Rain and leaves must stay off a mower's display, keys and height knob, which the owner still wants to read at a glance. The lid rides on the outer shell.

Datum: x from the middle, y rearward from the axle, z from the ground.

- Hinge: 3 mm pins along x at y -268, z 230.5, from x ±38.5 to ±52.5, each fixed in a shell ear 4.6 wide at x ±45.5.
- Shell roof round the controls: z 228 at the hinge, 236 at y -140, slightly lower at the sides.
- The shell's opening over the controls runs on round the stop button, 136 wide behind y -66. The panel in it lies at z 209; its keys are sealed. In a bump the shell gives 8 forward or 14 rearward over the panel.
- Controls: within x ±62 from y -255 to -90; the knob, 64 across at y -205, reaches z 229.
- Shell magnets, 6 x 2, at x ±64.5, y -80, their tops 0.2 below the roof; matching ones belong in the lid.
- A stop button follows: stay ahead of y -60.
- Opens past 100° and stays there.
- Product height at most 290. Sun, frost, knocks. 20,000 a year.

The display has to be read through the lid, so it is clear polycarbonate from a polished tool. Plain PC yellows in the sun, so the grade has to be UV-stabilised. PC also survives a knock that would crack acrylic. The wall is 2 mm, and the top is domed for stiffness and to shed water. Its highest point is z 257.

The lower edge follows the shell's roof with a gap of 0.3 mm at the front and sides. At the rear it crosses the shell's opening, about 29 mm above the panel; wind from behind can drive rain and small leaves in there as far as the keys. So the lid as drawn doesn't keep them off. It must get a wall across its underside at y -79, 115 mm wide and down to z 214, which fits in the opening and clears the keys and the stop button's frame when the shell gives. Water can still creep under it along the panel, so a hose from behind has to show whether the keys stay dry. The plan widens from about 107 mm at the hinge to 139 mm at the rear, where it covers the magnets.

At each front corner two lugs, 4.2 mm wide, straddle the shell's ear. Behind each lug a rib runs on under the skin to 30 mm behind the pin, which gives them a long root against a sideways push on the open lid. The pin holes are 3.25 mm, so the lid turns on pins that stay still. At 110° the lugs' heels meet the shell and the lid rests there by its own weight.

Two small bosses hold the magnets 0.8 mm from their partners. They keep the lid shut without a latch to break. Two slides form the pin holes.

The model, in FreeCAD:

```python
"""Lid."""

import math
import FreeCAD as App
import Part
from FreeCAD import Vector

SIDES = (-1, 1)
SMALL_ROOT_R = 0.5
ROOF_ROWS = [  # y; height at the middle, at the crease and at the shoulder; x and height of the edge
    (-520, 187, 183, 168, 126, 153), (-408, 211, 208, 194, 134, 174), (-267, 228, 225, 219, 147, 202), (-140, 236, 234, 231, 157, 222),
    (0, 238, 236, 233, 155, 226), (130, 222, 220, 218, 152, 212),
]
CREASE_X, SHOULDER_X, HULL_EDGE = 64, 98, 9
LID_WALL, LID_GAP = 2, 0.3
LID_HALF = [(53, -263, 5), (68, -185, 80), (70, -63, 7)]
LID_ROWS = [(-275, 232, 230), (-215, 250, 240), (-150, 257, 246), (-100, 252, 244), (-50, 242, 240)]  # y, height at the middle and at the side
LID_PIVOT = (-268, 230.5)
LID_EAR_X = 45.5
LID_LUG_WIDE = 4.2
LID_LUG_LONG = 18
LID_PIN = (3, 14)
LID_PIN_X = LID_EAR_X - LID_PIN[1] / 2
LID_LUGS = (LID_PIN_X, LID_PIN_X + LID_PIN[1] - LID_LUG_WIDE)
LID_MAGNET, LID_MAGNET_AT = (6, 2), (64.5, -80)


def mirrored(half):
    """A whole outline from its right half."""
    return [*half, *((-u, v, r) for u, v, r in reversed(half) if u)]


def level(z):
    return App.Placement(Vector(0, 0, z), App.Rotation())


def across(y):
    """The plane at y, with u = x and v = z."""
    return App.Placement(Vector(0, y, 0), App.Rotation(Vector(1, 0, 0), 90))


def along(x):
    """The plane at x, with u = y and v = z."""
    return App.Placement(Vector(x, 0, 0), App.Rotation(Vector(1, 1, 1), 120))


def rounded(corners, inset, plane):
    """A closed outline through corners (u, v, radius), moved in by inset."""
    points = [Vector(c[0], c[1], 0) for c in corners]
    hand = math.copysign(1, sum(a.cross(b).z for a, b in zip(points, points[1:] + points[:1])))
    bends = []
    for k, corner in enumerate(corners):
        come = (points[k] - points[k - 1]).normalize()
        go = (points[(k + 1) % len(points)] - points[k]).normalize()
        turn = math.atan2(come.cross(go).z, come.dot(go))
        left = Vector(-come.y - go.y, come.x + go.x, 0).normalize()
        tip = points[k] + left * (hand * inset / math.cos(turn / 2))
        radius = max(corner[2] - inset * hand * math.copysign(1, turn), 0.3) if corner[2] else 0
        leg, sag = radius * abs(math.tan(turn / 2)), radius * (1 / math.cos(turn / 2) - 1)
        bends.append([plane.multVec(p) for p in (tip - come * leg, tip + left * math.copysign(sag, turn), tip + go * leg)])
    edges = []
    for bend, after, corner in zip(bends, bends[1:] + bends[:1], corners):
        if corner[2]:
            edges.append(Part.Arc(*bend).toShape())
        edges.append(Part.LineSegment(bend[2], after[0]).toShape())
    return Part.Wire(edges)


def prism(corners, start, end, draft=0.0, inset=0.0, planes=level):
    """An outline drawn from start to end; it narrows by the draft on the way."""
    if not draft:
        return Part.Face(rounded(corners, inset, planes(start))).extrude(planes(end).Base - planes(start).Base)
    lean = abs(end - start) * math.tan(math.radians(draft))
    return Part.makeLoft([rounded(corners, inset, planes(start)), rounded(corners, inset + lean, planes(end))], True, True)


def oblong(width, length, radius=0.0, x=0.0, y=0.0):
    return [(x + i * width / 2, y + j * length / 2, radius) for i, j in ((-1, -1), (1, -1), (1, 1), (-1, 1))]


def post(d, start, end, x=0.0, y=0.0, draft=0.0, planes=level):
    """A round pin or hole, d across at start; it narrows by the draft toward end."""
    way = planes(end).Base - planes(start).Base
    foot = planes(start).multVec(Vector(x, y, 0))
    if not draft:
        return Part.makeCylinder(d / 2, way.Length, foot, way)
    return Part.makeCone(d / 2, d / 2 - way.Length * math.tan(math.radians(draft)), way.Length, foot, way)


def both(places):
    return [(s * x, *rest) for x, *rest in places for s in SIDES]


def rib(a, b, start, end, thick=1.8, draft=0.7):
    """A rib from a to b in plan; thick at start."""
    a, b = Vector(*a, 0), Vector(*b, 0)
    way = b - a
    middle = (a + b) * 0.5
    bar = prism(oblong(way.Length, thick), start, end, draft)
    return bar.rotated(Vector(0, 0, 0), Vector(0, 0, 1), math.degrees(math.atan2(way.y, way.x))).translated(middle)


def keel(corners, middle, low, high, draft=1.0):
    """An outline that is widest at the mould's parting and narrows away from it both ways."""
    lean = math.tan(math.radians(draft))
    return Part.makeLoft([rounded(corners, abs(z - middle) * lean, level(z)) for z in (low, middle, high)], True, True)


def roof(inset):
    sections = []
    for y, middle, crease, shoulder, edge_x, edge in ROOF_ROWS:
        top = [(0, middle, 500), (CREASE_X, crease, 30), (SHOULDER_X, shoulder, 70), (edge_x, edge, HULL_EDGE), (edge_x + 30, edge - 60, 0), (edge_x + 30, 20, 0)]
        sections.append(rounded(mirrored(top), inset, across(y)))
    return Part.makeLoft(sections, True, False, False, 8)


def roof_z(x, y):
    line = Part.makeLine(Vector(x + 0.01, y, 0), Vector(x + 0.01, y, 400))
    return max(v.Z for v in line.common(roof(0)).Vertexes)


def lid_catch_z():
    return round(roof_z(*LID_MAGNET_AT), 1)


def new_edges(shape, parts):
    """The edges of shape that lie on no edge of the parts it was made from."""
    old = Part.makeCompound([e for part in parts for e in part.Edges])
    found = []
    for e in shape.Edges:
        middle = e.valueAt((e.FirstParameter + e.LastParameter) / 2)
        if Part.Vertex(middle).distToShape(old)[0] > 1e-4:
            found.append(e)
    return found


def lid_body(inset, radius=0.0):
    sections = []
    for y, crown, side in LID_ROWS:
        top = [(0, crown, 120), (44, (crown + side) / 2 + (crown - side) / 4, 20), (80, side - (crown - side) / 2, 0), (80, 200, 0)]
        sections.append(rounded(mirrored(top), inset, across(y)))
    dome = Part.makeLoft(sections, True, False, False, 8)
    sides = prism(mirrored(LID_HALF), 218, 262, 7, inset - 1.5)
    body = dome.common(sides)
    if radius:
        body = body.makeFillet(radius, new_edges(body, [dome, sides]))
    return body


def lid_lug(x):
    """One cheek of the right hinge fork, from x outward. It runs back into the lid's skin; its heel meets the crowned bonnet when the lid is open."""
    y, z = LID_PIVOT
    profile = [(y - 3.6, z - 3.6, 3.4), (y + 5.5, z - 3.6, 0), (y + LID_LUG_LONG, z, 0), (y + LID_LUG_LONG, z + 6, 0), (y - 1 - 0.05 * x, z + 7, 0.8)]
    cheek = prism(profile, x - 1, x + LID_LUG_WIDE + 1, planes=along)
    return cheek.common(keel(oblong(LID_LUG_WIDE, 50, 0, x + LID_LUG_WIDE / 2, y), z, z - 5, z + 9, 1.2))


seat, core = lid_catch_z() + 0.6, lid_body(LID_WALL / 2)
lid = lid_body(0).cut(lid_body(LID_WALL, LID_WALL / 2))

# ribs behind the hinge forks, and bosses for the magnets that keep it shut
inner, outer = (
    [
        rib((s * (x + LID_LUG_WIDE / 2), LID_PIVOT[0]), (s * (x + LID_LUG_WIDE / 2), LID_PIVOT[0] + 30), 246, 222, 2.8).common(core)
        for s in SIDES
    ]
    for x in LID_LUGS
)
bosses = [post(LID_MAGNET[0] + 2.2, seat, 260, x, y, -1).common(core) for x, y in both([LID_MAGNET_AT])]
parts = [lid, *inner, *bosses]
lid = lid.fuse([*inner, *bosses]).removeSplitter()
lid = lid.makeFillet(SMALL_ROOT_R, new_edges(lid, parts))
lid = lid.fuse(outer).removeSplitter()
lid = lid.cut(roof(-LID_GAP))

lugs = [lid_lug(x).cut(core) for x in LID_LUGS]
lugs += [lug.mirror(Vector(0, 0, 0), Vector(1, 0, 0)) for lug in lugs]
lid = lid.fuse(lugs).removeSplitter()

holes = [post(LID_PIN[0] + 0.25, s * (LID_PIN_X - 1), s * (LID_PIN_X + LID_PIN[1] + 1), *LID_PIVOT, planes=along) for s in SIDES]
lid = lid.cut(holes)
pockets = []
for x, y in both([LID_MAGNET_AT]):
    pockets.append(post(LID_MAGNET[0] + 0.1, seat - 1, seat + LID_MAGNET[1], x, y))
    pockets.append(post(LID_MAGNET[0] - 1.5, seat, seat + 4, x, y))
lid = lid.cut(pockets)

result = lid
Part.show(result)
```
